In a palm-sized camera drone, a small video board hangs above the main circuit board. Its image processor, 6 × 6 mm, faces down and leaves a gap of 2.4 mm to the main board. Something has to fill that gap and do two jobs: push the video board gently up against its stops in the cover, and carry heat down into the main board's copper.

Assume that all of the video board's 0.6 W passes this way, and keep the temperature drop across the part under 35 K. A connector hangs from the video board 0.35 mm in front of the processor's front edge, so stay clear of it. The part is placed by hand and must not slide while the cover goes on. We need 100,000 a year.

One soft piece can be both spring and heat path. I use a tacky, thermally conductive silicone of 3 W/mK, die cut from sheet, which stays where it is laid.

It is 3 mm thick and squeezed to 2.4 mm, or by 20%, so it keeps pushing. At 7 mm wide it covers the processor's full 6 mm with half a millimetre spare on each side. At 3 mm long the contact is 18 mm², and the drop is 0.6 W × 2.4 mm / (3 W/mK × 18 mm²) = 27 K. A length of 2 mm would give 40 K and miss the limit. A longer pad would run cooler but push harder on the video board. Centred under the processor, it stays well behind the connector.

The model, in FreeCAD:

```python
"""Video pad."""

import FreeCAD as App
import Part
from FreeCAD import Vector

VIDEO_PAD_W, VIDEO_PAD_L, VIDEO_PAD_T = 7, 3, 3  # soft gap filler, 3 W/mK, squeezed by 20%: it holds the video board up on its ribs and leads its heat into the flight board's planes
PAD_CORNER = 1
width = VIDEO_PAD_W
length = VIDEO_PAD_L
thickness = VIDEO_PAD_T

piece = Part.makeBox(width, length, thickness, Vector(-width / 2, -length / 2, 0))
upright = [e for e in piece.Edges if e.BoundBox.ZLength > thickness / 2]
piece = piece.makeFillet(PAD_CORNER, upright)

result = piece
Part.show(result)
```
